- Keeps a hutch's pull-out floor tray level: when the tray is drawn, its rear end lifts against this piece.
- Datum: the tray's top face. The piece's working face lies 2 mm above it.
- It is fixed to the inner face of a side wall, on posts 35 mm wide at the wall's two ends. The front and rear panels stand 510 mm apart.
- The tray's edge runs 2.5 mm from the wall. Its rim is 15 mm wide; inside that is an open pan, which must stay clear.
- In one wall nothing supports the piece between the posts, which are 440 mm apart, and an 8 kg animal may step on it there.
- The tray pushes up with about 20 N at 400 mm out.
- Two to a hutch, one for each wall: 12,000 a year.

The animal's step decides the section, not the tray. Between the posts, 80 N on a cedar batten 20 mm high and 12 mm thick gives 80 x 440 / 4 / 800 mm³ = 11 MPa, against about 15 MPa that I allow for a lasting load.

The 12 mm thickness also reaches 9.5 mm over the tray's 15 mm rim and stays out of the pan. The length is 508 mm, so it drops between the panels with 1 mm at each end.

The working face slopes away by 3 mm over the last 10 mm. A tray that is put back slightly tilted then slides under it instead of butting against its end. Both ends have this lead-in, so the batten fits either wall whichever end is to the front. It is crosscut, shaped at the ends and dipped, with no holes; glue and brads hold it to the posts.

The model, in CadQuery:

```python
"""Kicker."""

import cadquery as cq

DEPTH = 550
T = 20
GUIDE_H, LEAD_L, LEAD_H = 20, 10, 3
KICKER_L = DEPTH - 2 * T - 2
KICKER_T = 12


def guide(length, thickness):
    """Drawn upside down: y = 0 is the working face, which in the hutch looks down, 2 mm above the tray's top.

    It has a lead-in at each end. The face at z = 0 goes against the wall.
    """
    return (
        cq.Workplane("XY")
        .polyline([
            (-length / 2, -GUIDE_H),
            (length / 2, -GUIDE_H),
            (length / 2, -LEAD_H),
            (length / 2 - LEAD_L, 0),
            (-length / 2 + LEAD_L, 0),
            (-length / 2, -LEAD_H),
        ])
        .close()
        .extrude(thickness)
    )


result = guide(KICKER_L, KICKER_T)
```
